- Carries a laser scanner at the nose of a street robot, level enough to see obstacles 10 m away.
- Datum: the scanner's foot plane, on its vertical axis.
- Scanner: 62 mm square, 0.37 kg, with four M4 threads underneath at 40 x 40. Two leads leave at its rear.
- Support: front face of a 30 mm slotted beam, 115 mm behind the datum. The beam's slot is 87 mm above the datum, and its top at 102.
- The body shell has a notch 92 mm wide, through which scanner and shelf project.
- Loads: the scanner's weight, shaking on paving, and knocks from low obstacles.
- Dry outdoor use; three a year.

Sag matters more than strength here, because a small tilt moves the beam far away. I take one strip of 5 mm 5052 sheet, 74 wide, bent up at the rear. The scanner's 3.6 N on an arm of 112 mm tilts it by about 0.001 rad, or 10 mm at a distance of 10 m. In 3 mm sheet it would be nearly five times as much.

The width leaves 9 mm on each side of the shell's notch. The shelf runs 57 mm ahead of the scanner's axis, 26 beyond its body, so an obstacle at shelf height meets metal first. The front corners are rounded to 6.

At the rear, the upright leg ends 99 above the foot, just below the beam's top. Two M6 screws, 44 apart, go into the slot, so the scanner can be shifted sideways to centre it. Four 4.5 mm holes take the scanner's screws from below. Cut, bent, tumbled and anodised.

The model, in build123d:

```python
"""Scanner shelf."""

from build123d import *

FRAME = 30
CROSS_X = 185
CROSS_Z = 455
SCANNER_X = -315
SCANNER_Z = 368
SHELF_END = -372
SHELF_W = 74
SHELF_T = 5
SCANNER_PITCH = 40
UP = Vector(0, 0, 1)
REAR = Vector(1, 0, 0)
STANDING = (Align.CENTER, Align.CENTER, Align.MIN)
CLEAR = {3: 3.4, 4: 4.5, 5: 5.5, 6: 6.6, 8: 9}


def spot(at, way=UP, x=None):
    """A place whose z points this way."""
    return Location(Plane(origin=at, x_dir=x, z_dir=way))


def grid(pitch, centre=(0, 0)):
    return [(centre[0] + a * pitch[0] / 2, centre[1] + b * pitch[1] / 2) for a in (-1, 1) for b in (-1, 1)]


def pegs(points, d, z0, z1, mode=Mode.ADD):
    """Round bosses along z in the part that is being built."""
    with Locations(*[(x, y, min(z0, z1)) for x, y in points]):
        Cylinder(d / 2, abs(z1 - z0), align=STANDING, mode=mode)


def holes(points, d, z0, z1):
    pegs(points, d, z0, z1, Mode.SUBTRACT)


def bores(places, d, depth):
    """Holes that enter at these places, against their z."""
    with Locations(*places):
        Cylinder(d / 2, depth, align=(Align.CENTER, Align.CENTER, Align.MAX), mode=Mode.SUBTRACT)


def rounded(points, radii):
    """A polygon with a radius at each corner."""
    with BuildSketch() as shape:
        Polygon(*points, align=None)
        for p, r in zip(points, radii if isinstance(radii, (list, tuple)) else [radii] * len(points)):
            if r:
                fillet(shape.vertices().sort_by_distance((*p, 0))[0], r)
    return shape.sketch if shape.sketch.face().normal_at().Z > 0 else Sketch([-shape.sketch.face()])


def bent(points, t, radii=None):
    """The section of sheet t thick, which lies to the left of these points; radii are the inside ones."""
    p = [Vector(*q) for q in points]
    ways = [(b - a).normalized() for a, b in zip(p, p[1:])]
    lefts = [Vector(-w.Y, w.X) for w in ways]
    other = [p[0] + lefts[0] * t, *(q + (a + b) * (t / (1 + a.dot(b))) for q, a, b in zip(p[1:], lefts, lefts[1:])), p[-1] + lefts[-1] * t]
    turns = [(r, a.cross(b).Z > 0) for r, a, b in zip(radii or [t] * len(p), ways, ways[1:])]
    return rounded([(q.X, q.Y) for q in p + other[::-1]], [0, *(r + t * left for r, left in turns), 0, 0, *(r + t * (not left) for r, left in turns[::-1]), 0])


SCANNER_HOLES, SHELF_SCREWS = grid((SCANNER_PITCH, SCANNER_PITCH)), (-22, 22)

back, high = -CROSS_X - FRAME / 2 - SCANNER_X, CROSS_Z + 12 - SCANNER_Z
with BuildPart() as shelf:
    extrude(Plane.XZ * bent([(SHELF_END - SCANNER_X, -SHELF_T), (back, -SHELF_T), (back, high)], SHELF_T, [1.5 * SHELF_T]), amount=SHELF_W / 2, both=True)
    fillet(shelf.edges().filter_by(Axis.Z).group_by(Axis.X)[0], 6)
    holes(SCANNER_HOLES, CLEAR[4], -SHELF_T, 0)
    bores([spot((back, y, CROSS_Z - SCANNER_Z), REAR) for y in SHELF_SCREWS], CLEAR[6], SHELF_T)

result = shelf.part
```
